This piston proportions hot and cold in a mixing valve, sliding in a 19 mm H5 bore in water up to 82 °C; 4,000 a year. From the datum, the front edge of 3 mm long cold slots, a flat hot seat with a 7.5 mm hole lies 28.2 mm behind, and 0.9 mm of stroke must take the piston from cold shut to hot shut, with as little leakage past the slots as possible and a free way forward for the hot water. It carries a 9 × 1.5 mm rubber seal with an M3 button screw, a return spring (17.2 mm outside, 14.4 inside) that needs 15.3 mm ahead of the seat when the piston's front is 0.4 mm behind the datum, and, loaded from the front, an 11.6 mm overtravel spring 20.3 mm long behind a plate 15.8 mm long, 8 mm wide and 1.5 mm thick, with round ends, which a ring for a 16 mm bore retains and which moves back 4 mm; that spring reaches 170 N.

Leakage sets the fit: the piston is ground to 18.97 mm h5, which gives 0.030 to 0.048 mm of play in its bore. It is turned from 316 stainless bar, milled, ground and passivated. The front edge stays sharp because it meters the cold.

The first 10.5 mm is an unbroken land, long enough to cover the 3 mm slots. Behind it, straight cuts to 25 mm open the sides for the hot water and leave two legs 9 mm wide and 0.9 mm thick. Together they have about 18 mm², so the 170 N spring puts 9 MPa in them.

The 16 mm front bore takes the plate and its ring groove, and a 12 mm pocket takes the spring, with its floor at 24 mm. The shoulder for the return spring is at 12.5 mm. The seal sits in a cup 1.2 mm deep with its face 27.3 mm from the front edge. The cup's rim lands after 0.3 mm of squeeze and protects the rubber.

The model, in OpenSCAD:

```openscad
// Piston: z runs to the rear from its front edge, which is 0.4 behind the brief's datum at the set temperature.

$fn = 96;
eps = 0.01;

SEAL_THREAD = [3, 0.5];
SQUEEZED = 0.8;
EDGE = 0.4;
COLLAR_Y = -1;
LINER_HEX = 6;
COLLAR_D = 30.5;
COLLAR_T = 3.5;
LINER_L = 53;
LINER_END = 1.5;
NOSE_L = 5.5;
COLD_SLOT = [23.3, 26.3];
// openings at the set temperature; 7 K takes the piston from one shut to the other
HOT_GAP = 0.5;
COLD_GAP = 0.4;
PISTON_D = 18.97;
CUP_L = 12.5;
CUP_D = 16;
CUP_DEEP = 11;
TAIL_D = 13.8;
POCKET_D = 12;
POCKET_DEEP = 24;
PISTON_WINDOW = [10.5, 25];
PISTON_BARS = 9;
CLIP_D = 16.8;
CLIP_Z = 1.2;
CLIP_GROOVE = 1.1;
SEAL_D = 9;
SEAL_T = 1.5;
// the screw seats on the stud; the cup holds the seal's rim and limits its squeeze
SEAL_STUD = 4;
SEAL_CUP = 12;
COLLAR_Z = NOSE_L + LINER_HEX + COLLAR_T;
LINER_Y = COLLAR_Y - COLLAR_Z;
SEAT_Y = LINER_Y + LINER_L - LINER_END;
PISTON_Y = LINER_Y + COLD_SLOT[0] + COLD_GAP;
PISTON_L = SEAT_Y - HOT_GAP - SEAL_T - PISTON_Y;
PISTON_END = PISTON_L + SQUEEZED * SEAL_T;

// Two cuts straight across a sleeve, which leave bars of that width.
module windows(bars, start, end) {
    for (side = [-1, 1])
        translate([0, side * (bars + COLLAR_D) / 2, (start + end) / 2])
            cube([2 * COLLAR_D, COLLAR_D, end - start], center = true);
}

// Half sections through (radius, station) points.
module piston_outside() {
    polygon([
        [0, 0],
        [PISTON_D / 2, 0],
        [PISTON_D / 2, CUP_L - EDGE],
        [PISTON_D / 2 - EDGE, CUP_L],
        [TAIL_D / 2, CUP_L],
        [TAIL_D / 2, POCKET_DEEP + EDGE],
        [SEAL_CUP / 2, PISTON_WINDOW[1]],
        [SEAL_CUP / 2, PISTON_END],
        [0, PISTON_END]
    ]);
}

module piston_inside() {
    polygon([
        [-eps, -eps],
        [CUP_D / 2, -eps],
        [CUP_D / 2, CUP_DEEP],
        [POCKET_D / 2, CUP_DEEP],
        [POCKET_D / 2, POCKET_DEEP],
        [SEAL_THREAD[0] / 2, POCKET_DEEP],
        [SEAL_THREAD[0] / 2, PISTON_END + eps],
        [-eps, PISTON_END + eps]
    ]);
}

module piston_groove() {
    translate([0, CLIP_Z])
        square([CLIP_D / 2, CLIP_GROOVE]);
}

module seal_groove() {
    translate([SEAL_STUD / 2, PISTON_L])
        square([(SEAL_D - SEAL_STUD) / 2, SEAL_T]);
}

module piston() {
    difference() {
        rotate_extrude()
            difference() {
                piston_outside();
                piston_inside();
                piston_groove();
                seal_groove();
            }
        windows(PISTON_BARS, PISTON_WINDOW[0], PISTON_WINDOW[1]);
    }
}

piston();
```
